Each magneto on a racing drive needs a coupling half on its own shaft, so that it plugs in as it is seated. Measure from the shoulder on the magneto's shaft, outward.
- Shaft: 3/8 in (9.525 mm), with a 3/32 in key and a 5/16-24 nut.
- Driving half: four jaws, size 24, 55.4 mm across, 16 mm high, root face at 25.9 mm. The jaw roots of the two halves must be 18 mm apart, with a 14 mm wide eight-legged spider between.
- The driving half's end screw reaches back to 17.6 mm; nut and shaft must stay clear of it.
- It passes through a 59.4 mm throat.
- 10 N m at peak, 5,000 rpm.
- It must come off the spider, and off the shaft, without prying.
- The drive is delivered with this half on its spider; the magneto is fitted later.
- Two per drive: 200 a year.

The 18 mm spacing puts the jaw root at 7.9 mm from the shoulder. I fill that with a 6.9 mm disc and a 1 mm boss that bears on the shoulder. A 17 mm hub stands 1.5 mm out between the jaws as the nut's seat, which leaves 8.2 mm between it and the other half's end screw.

The key is small, so it picks the material. A square key, sunk to half its height in the shaft, stands 1.2 mm into the 1.4 mm keyway. At 10 N m it pushes with about 1.9 kN on a flank 1.2 mm deep and 9.4 mm long, some 170 MPa before the nut's grip helps. 7075-T6 bears that.

The part is turned, its jaws are milled and the keyway is broached. Jaws are 16 mm high on a 55.4 mm circle, with a chamfer that finds the spider. A ring-shaped pocket 4 mm deep round the hub saves weight.

Two 1/4-20 holes go right through between the jaws. Before a magneto is fitted, screws put in from its side push on the driving half's jaws and jack the coupling apart. Once it is on, its body covers the holes: this half then has to leave the spider as the magneto is drawn straight out by hand, against a squeeze of 0.015 mm on each flank. With the magneto off the drive and its nut removed, a puller uses the same holes.

The part in CadQuery (millimetres):

```python
"""Magneto coupler. The half that is keyed to a magneto's shaft; its jaws hang from Z = 0.
Z runs toward the magneto, whose shoulder is at Z = 7.9.

The puller holes lie between its jaws: before a magneto is fitted, two screws jack it off the jaws of the drive half, and a puller reaches them on the magneto."""

import cadquery as cq

COUPLER_D, JAWS, JAW_BORE = 55.4, 4, 36
JAW_H = 16
JAW_CHAMFER = 0.6
JAW_TURN = 180 / JAWS  # between the two halves
LEG_AT, LEG_W, LEG_CROWN = 22, 9.6, 10.6
LEG_SQUEEZE = 0.015  # on each flank, so that a magneto seats by hand
HUB_H = 1.5  # the hubs of both halves stand out between their jaws
MAG_DISC_T, MAG_FILLET = 6.9, 3.8  # the thickness leaves the size 24 spider its room
MAG_BOSS_D, MAG_BOSS_H, MAG_BOSS_CHAMFER = 20.6, 1, 0.8
MAG_BORE, KEY_W, KEY_TO = 9.525, 2.4, 6  # 3/8 in magneto shaft with a 3/32 in key
PULLER_HOLE_R = 23.2
NUT_SEAT_D = 17  # the magneto's 5/16-24 nut bears here, clear of the end screw
MAG_POCKET_D, MAG_POCKET_DEPTH = 35, 4
QUARTER = 6.35


def turned(part, angle):
    """The part, turned about Z."""
    return part.rotate((0, 0, 0), (0, 0, 1), angle)


def leg(swell=0):
    """A crowned leg of a spider, on the X axis, as deep as the jaws."""
    flank = LEG_CROWN - LEG_W / 2
    return (
        cq.Workplane("XY").center(LEG_AT, -flank).circle(LEG_CROWN + swell).extrude(-JAW_H)
        .intersect(cq.Workplane("XY").center(LEG_AT, flank).circle(LEG_CROWN + swell).extrude(-JAW_H))
    )


def jaw():
    """The jaw on the -X axis, hanging from Z = 0, with a lead-in for the spider."""
    gap = leg(-LEG_SQUEEZE)
    return (
        cq.Workplane("XY").circle(COUPLER_D / 2).circle(JAW_BORE / 2).extrude(-JAW_H)
        .cut(turned(gap, 180 - JAW_TURN / 2))
        .cut(turned(gap, 180 + JAW_TURN / 2))
        .solids("<X")
        .faces("<Z").edges().chamfer(JAW_CHAMFER)
    )


rim, boss, top = COUPLER_D / 2, MAG_BOSS_D / 2, MAG_DISC_T + MAG_BOSS_H

# Half section through (radius, z) points
coupler = (
    cq.Workplane("XZ")
    .moveTo(MAG_BORE / 2, -HUB_H)
    .lineTo(NUT_SEAT_D / 2, -HUB_H)
    .lineTo(NUT_SEAT_D / 2, MAG_POCKET_DEPTH)
    .lineTo(MAG_POCKET_D / 2, MAG_POCKET_DEPTH)
    .lineTo(MAG_POCKET_D / 2, 0)
    .lineTo(rim, 0)
    .lineTo(rim, MAG_DISC_T - MAG_FILLET)
    .tangentArcPoint((rim - MAG_FILLET, MAG_DISC_T), relative=False)
    .lineTo(boss, MAG_DISC_T)
    .lineTo(boss, top - MAG_BOSS_CHAMFER)
    .lineTo(boss - MAG_BOSS_CHAMFER, top)
    .lineTo(MAG_BORE / 2, top)
    .close()
    .revolve(360, (0, 0, 0), (0, 1, 0))
)

one_jaw = jaw()
for i in range(JAWS):
    coupler = coupler.union(turned(one_jaw, i * 360 / JAWS))

puller_holes = (
    cq.Workplane("XY")
    .polarArray(PULLER_HOLE_R, -JAW_TURN, 360, 2)
    .circle(QUARTER / 2)
    .extrude(top)
)
keyway = cq.Workplane("XY").center(KEY_TO / 2, 0).rect(KEY_TO, KEY_W).extrude(top, both=True)

result = coupler.cut(puller_holes).cut(keyway)
```
